- Front wheel of a rubber track; it turns freely and keeps the belt in its lane.
- Datum: the wheel's middle plane and axis.
- Fixed 12 mm axle between two fork faces 52 mm apart.
- Two sealed bearings 12 × 28 × 8 carry it. A spacer 1.8 mm thick lies between each inner ring and the fork; 0.2 mm of float a side is wanted.
- The belt's inner lugs run at radius 34.5 mm within 18 mm of the middle plane. Beyond that they reach in to radius 32.5 mm.
- Load: up to 540 N in each of the belt's two runs, so 1,080 N on the wheel.
- Water, scale and grit.
- 20 a year.

The belt's two lug heights give the wheel its stepped shape. A 69 mm tread, 34 mm wide, carries the low lugs and leaves 1 mm on each side to the high ones, which steer the belt. Beyond it the wheel drops to 64 mm, 0.5 mm clear of their tips.

Fork, spacers and float leave 48 mm of width. The bearings sit flush in the ends, centred 20 mm from the middle, so the whole tread lies between them and each takes about 540 N. The outer rings turn, so they get the press fit: seats of 27.98 mm. A 24 mm bore between the seats leaves shoulders for them.

It is turned from aluminium bar in two chuckings and anodised against the grit. I leave it solid from bore to tread. The wheel then weighs about 0.4 kg, but has no pockets that would pack with scale.

The model, in OpenSCAD:

```openscad
// Idler.

$fn = 180;

BEARING_6001 = [12, 28, 8];
TIGHT = 0.02;
BELT_IN = 37;
LUG_HIGH = 4.5;
LUG_Y = 18;
LUG_MIDDLE = 2.5;
IDLER_R = BELT_IN - LUG_MIDDLE;
SKID_W = 2 * (LUG_Y - 1);
IDLER_W = 48;
CHAMFER = 0.5;

// A turned profile with its marked corners [radius, z, size] broken.
function chamfered(profile) =
    let (n = len(profile))
    [for (i = [0 : n - 1])
        let (p = profile[i], corner = [p[0], p[1]])
        each len(p) < 3 ? [corner] :
            [for (j = [i + n - 1, i + 1])
                let (other = profile[j % n], way = [other[0], other[1]] - corner)
                corner + p[2] * way / norm(way)]];

// A turned body from its [radius, z] profile.
module revolved(profile) {
    rotate_extrude() polygon(profile);
}

IDLER_SEAT = IDLER_W / 2 - BEARING_6001[2];
IDLER_SEAT_R = (BEARING_6001[1] - TIGHT) / 2;
IDLER_END_R = BELT_IN - LUG_HIGH - 0.5;
IDLER_TREAD = SKID_W / 2;
IDLER_PROFILE = chamfered([
    [IDLER_SEAT_R, -IDLER_W / 2, CHAMFER],
    [IDLER_END_R, -IDLER_W / 2, CHAMFER],
    [IDLER_END_R, -IDLER_TREAD],
    [IDLER_R, -IDLER_TREAD, 1],
    [IDLER_R, IDLER_TREAD, 1],
    [IDLER_END_R, IDLER_TREAD],
    [IDLER_END_R, IDLER_W / 2, CHAMFER],
    [IDLER_SEAT_R, IDLER_W / 2, CHAMFER],
    [IDLER_SEAT_R, IDLER_SEAT],
    [12, IDLER_SEAT],
    [12, -IDLER_SEAT],
    [IDLER_SEAT_R, -IDLER_SEAT]
]);

revolved(IDLER_PROFILE);
```
